Two whip antennas, each a 2.5 mm rod of 2 g, have to stick out under a drone's tail in a V, level and 51 degrees to either side of straight aft. Their axes meet 4 mm below the tail plate, under a hole where both 1 mm leads go up through a grommet with an 8 mm lip. Measured from that hole's centre, the plate has M3 threads 8 mm to each side and 3.5 mm ahead, and the round head of another screw, 5.7 mm across, stands out below it 7.5 mm ahead. Mist drifts around it, and we build 40 drones a year.

Metal wrapped round the whips would detune them, so the holder is nylon, and powder printing makes its two slanting bores without a jig.

It is a block of 26 × 16 mm, 10 mm deep. An 8.5 mm well goes up over the grommet's lip and gives the leads room to turn from level to upright; its 2 mm floor shields the grommet from spray below. The whips lie in 2.7 mm bores that run out of the well through the rear face, about 10 mm of bore each. Each whip starts 7 mm from the point where the axes meet, so that it stays clear of the well, and is glued over the outer 7 mm of its bore.

The two screws pass right through in 3.4 mm holes. A 7.4 mm hollow in the front edge goes round the neighbouring screw's head, so that the block lies flat on the plate and that screw can still be reached. It breaks into the well in a slit 2.6 mm wide, where some mist can enter.

The part in CadQuery (millimetres):

```python
"""Antenna holder. It hangs from z = 0; the axes of the two whips meet in its well."""

import math
import cadquery as cq

M3_CLEAR = 3.2
ARM_Z = 289
CLAMP_H = 10
LOWER_T = 2
LOWER_TOP = ARM_Z - CLAMP_H
LOWER_Z = LOWER_TOP - LOWER_T
POST_D = 6
WHIP_APEX = (-24, -97.5)
WHIP_Z = 273
WHIP_SPREAD = 51
WHIP_D = 2.5
HOLDER, HOLDER_BOLT, HOLDER_WELL_D = (26, 16, 10), (8, 3.5), 8.5
BRACKET_BOLT_Y = (-82, -90)
SIDES = (1, -1)


def both_sides(points):
    return [(side * x, y) for side in SIDES for x, y in points]


WHIP_WAYS = [(side * math.sin(math.radians(WHIP_SPREAD)), -math.cos(math.radians(WHIP_SPREAD)), 0) for side in SIDES]

piece = (
    cq.Workplane("XY")
    .center(0, -1)
    .rect(*HOLDER[:2])
    .extrude(-HOLDER[2])
    .edges("|Z")
    .fillet(2)
    .faces(">Z")
    .workplane(origin=(0, 0, 0))
    .hole(HOLDER_WELL_D, HOLDER[2] - 2)
    .pushPoints([(0, BRACKET_BOLT_Y[1] - WHIP_APEX[1])])  # room for the neighbouring screw's head
    .hole(POST_D + 1.4)
    .pushPoints(both_sides([HOLDER_BOLT]))
    .hole(M3_CLEAR + 0.2)
)
for way in WHIP_WAYS:
    whip = (
        cq.Workplane(cq.Plane(origin=(0, 0, WHIP_Z - LOWER_Z), normal=way))
        .circle(WHIP_D / 2 + 0.1)
        .extrude(HOLDER[0])
    )
    piece = piece.cut(whip)

result = piece
```
